A stretcher's folding legs are moved by a crossbar on two sliding rods. Design the rod. Datum: the outer face of its guide bush, with the legs down.

The bush is acetal, 20.25 mm in bore and 50 long. Outside it, the rod's end stands in a socket of 20.1 mm bore in the crossbar and butts against a 2 mm wall 201 mm from the datum, through which an M8 x 16 screw holds it. Inside, it runs in a tube of 26 mm bore, open for 570 mm. A 91 mm stop sleeve of 20.2 mm bore is bonded on, and an acetal piston pressed over the last 12 mm guides the tail. Folding draws the rod 155 mm inward.

In a landing the leg's brace pulls the crossbar down with 1,070 N per rod, 128 mm outside the datum. Mud and rain reach the outer part. Save weight. 200 a year.

Landing bends the rod most at the mouth of the bush: 1,070 N x 0.128 m = 137 N m. A solid 20 mm bar has a section modulus of 785 mm3, so it sees 174 MPa. Ground 7075-T6 bar yields at nearly three times that, and steel would weigh nearly three times as much.

The rod is 378 mm long. With the legs down, its tail is then guided about 175 mm inside the datum, and the piston takes some 780 N. A shorter rod would raise that force in proportion.

Toward the tail the bending falls away, so the last 130 mm are drilled out to 14 mm. Where the bore begins, the moment is down to three quarters and the stress is again about 170 MPa, so the metal removed was doing little.

The front end is tapped M8, 18 mm deep, for the 14 mm of screw that pass the wall. Hard anodising gives the acetal a hard, smooth face to run on without grease.

CAD program (CadQuery, mm):

```python
"""Slide rod. Z = 0 is its front end, 201 outside the bush's outer face with the legs down; Z runs inward, toward the tail."""

import math
import cadquery as cq


def tan(angle):
    return math.tan(math.radians(angle))


ROD_D = 20
ROD_L = 378
ROD_THREAD_L = 18
ROD_HOLLOW = (14, 130)


def drill(body, at, along, diameter, depth, tip=False):
    """A hole in the body, from a point along a direction; a blind one ends in the drill's point."""
    at, along = cq.Vector(at), cq.Vector(along)
    body = body.cut(cq.Solid.makeCylinder(diameter / 2, depth, at, along))
    if tip:
        point = cq.Solid.makeCone(diameter / 2, 0, diameter / 2 / tan(59), at + along * depth, along)
        body = body.cut(point)
    return body


def tap(body, at, along, thread, pitch, depth):
    """A blind tapped hole, drilled four pitches deeper."""
    body = drill(body, at, along, thread - pitch, depth + 4 * pitch, tip=True)
    return drill(body, at, along, thread, depth)


part = cq.Workplane("XY").circle(ROD_D / 2).extrude(ROD_L)
part = tap(part, (0, 0, 0), (0, 0, 1), 8, 1.25, ROD_THREAD_L)
part = drill(part, (0, 0, ROD_L), (0, 0, -1), *ROD_HOLLOW, tip=True)

result = part
```
